- Carries a robot's trunk in its waist bearing and takes the turning torque from a servo below.
- Datum: the bearing's lower face. Bearing 30 x 42 x 7 mm; its inner ring is 33.6 mm outside.
- Above: a 2.5 mm collar on the inner ring, then a 3 mm sheet fork, held by four M3 x 8 screws on a 22 mm circle.
- Below: a driver, 26.5 mm in diameter, from -3 to +1 mm; on it a loose brass slider, 22 mm in diameter, up to +3 mm, with a tongue 5.95 mm wide up to +5.3 mm.
- The servo may stand 0.6 mm off axis and 0.4 mm too high or too low.
- 6 N m of torque with under 0.1 mm of play; 12 N m of tipping, and 16 N m when the limp trunk falls on its stop.
- Ten a year.

The coupling reaches up into the bearing's bore, so the hub becomes a cup over it. I turn it from 6061, then mill the groove and cut the fork's threads in one holding.

The cup is 27.7 mm wide, which gives the driver its 0.6 mm all round, and its roof leaves 0.4 mm over the slider. That leaves a 1.15 mm wall inside the bearing, whose inner ring backs it. The seat is 30.01 mm, a light press. A 33.5 mm flange, 1.5 mm thick, bears on the inner ring only.

The hub is 10.5 mm high, so its top lies 0.5 mm below the collar's. Bearings come up to 0.12 mm narrow, so with level tops the fork would land on the hub and leave the inner ring unclamped, free to rock when the trunk tips. Ordinary tolerances on the hub (0.2 mm) and the collar (0.1 mm) can take another 0.3 mm. That still leaves 0.08 mm under the fork, which presses the collar onto the ring.

The 6 mm groove has each flank held to 0.01 mm; with the same on the tongue, the play is 0.01 to 0.09 mm. At 6 N m the flanks carry about 425 N each over 10.6 x 1.9 mm, a mean of 21 MPa. With the servo 0.4 mm low, 1.5 mm of the tongue is left in the groove, and the mean is 27 MPa.

The M3 threads run 5.6 mm through the roof, and the screws use 4.5 mm. The screws end about 1 mm inside the roof, so they can't touch the slider.

The model, in build123d:

```python
"""Waist hub. It is pressed into the bearing from below, and covers the coupling like a cup.
Its z = 0 is the flange's underside, 1.5 mm below the bearing's lower face."""

import math
from collections import namedtuple
from build123d import *

X = Vector(1, 0, 0)
Z = Vector(0, 0, 1)
HANGING = (Align.CENTER, Align.CENTER, Align.MAX)
CENTRE = [(0, 0)]


def circle(d, count=4, start=45):
    """Points on a bolt circle."""
    return [(d / 2 * math.cos(math.radians(start + 360 * k / count)), d / 2 * math.sin(math.radians(start + 360 * k / count))) for k in range(count)]


def paired(*points):
    """The points and their mirror images across x = 0."""
    return [(s * x, y) for x, y in points for s in (1, -1)]


SHEET = 2
LEAD_IN = 0.3
Servo = namedtuple("Servo", "width length thick nose corner horn circle horn_m case_m face_holes side_holes port_x port_y")
MEDIUM = Servo(40, 61, 41, 14, 8, 28, 22, 2.5, 2.5, paired((15, -20), (15, -42)), [], 16, -31)
PROUD = 2
Bearing = namedtuple("Bearing", "bore outer width flange flange_t")
WAIST_BEARING = Bearing(30, 42, 7, 42, 0)
HIP_Z = 254
YOKE_TOP = 60
YOKE_BOSS = 1.5
LOWER_T = 12
SERVO_FLOOR = 5.5
LIP = 1
LOWER_Z = HIP_Z + YOKE_TOP + YOKE_BOSS - LIP
UPPER_Z = LOWER_Z + LOWER_T
DECK_POST = 36.5
DECK_Z = UPPER_Z + SHEET + DECK_POST
DECK_T = 8
HUB_FLANGE_D, HUB_FLANGE_T, HUB_COLLAR = 33.5, 1.5, (36, 30.2, 2.5)
HUB_DROP = 0.5  # the hub's top lies this far below the collar's, so that the fork clamps the inner ring
HUB_Z, HUB_H = DECK_Z + DECK_T - WAIST_BEARING.width - HUB_FLANGE_T, HUB_FLANGE_T + WAIST_BEARING.width + HUB_COLLAR[2] - HUB_DROP
COUPLING_OFFSET, COUPLING_FLOAT, DRIVER_Z = 0.6, 0.4, LOWER_Z + SERVO_FLOOR + MEDIUM.thick + PROUD
DRIVER_D = 26.5
DRIVER_T = 4
SLIDER_T = 2
GROOVE_W = 6
GROOVE_DEEP = 2.5
GROOVE_R = 2


def holes(plane, points, d, depth=200):
    """Holes from the plane down."""
    with Locations(plane), Locations(*points):
        Cylinder(d / 2, depth, align=HANGING, mode=Mode.SUBTRACT)


def seats(plane, points, d, depth):
    """Bores from the plane down, with a lead-in."""
    holes(plane, points, d, depth)
    with Locations(plane), Locations(*points):
        Cone(d / 2, d / 2 + LEAD_IN, LEAD_IN, align=HANGING, mode=Mode.SUBTRACT)


def level(z):
    return Plane.XY.offset(z)


def underside(z):
    """Looks down from z; x stays, y is mirrored."""
    return Plane((0, 0, z), x_dir=X, z_dir=-Z)


def turned(*profile):
    """A solid of revolution about z through the points (diameter, z)."""
    with BuildPart() as piece:
        with BuildSketch(Plane.XZ):
            Polygon(*[(d / 2, z) for d, z in profile], align=None)
        revolve(axis=Axis.Z)
    return piece.part


HUB_SEAT = WAIST_BEARING.bore + 0.01  # k5
HUB_CUP, HUB_CUP_DEEP = DRIVER_D + 2 * COUPLING_OFFSET, DRIVER_Z + DRIVER_T + SLIDER_T + COUPLING_FLOAT - HUB_Z
HUB_GROOVE = (GROOVE_W, HUB_CUP - 0.8, GROOVE_R)
HUB_PROFILE = [(HUB_SEAT - 1, HUB_H), (HUB_SEAT, HUB_H - 0.5), (HUB_SEAT, HUB_FLANGE_T), (HUB_FLANGE_D, HUB_FLANGE_T), (HUB_FLANGE_D, 0)]

with BuildPart() as hub:
    add(turned((0, HUB_H), *HUB_PROFILE, (0, 0)))
    seats(underside(0), CENTRE, HUB_CUP, HUB_CUP_DEEP)
    with BuildSketch(level(HUB_CUP_DEEP)):
        RectangleRounded(*HUB_GROOVE)
    extrude(amount=GROOVE_DEEP, mode=Mode.SUBTRACT)
    holes(level(HUB_H), circle(MEDIUM.circle), 3, HUB_H - HUB_CUP_DEEP)

result = hub.part
```
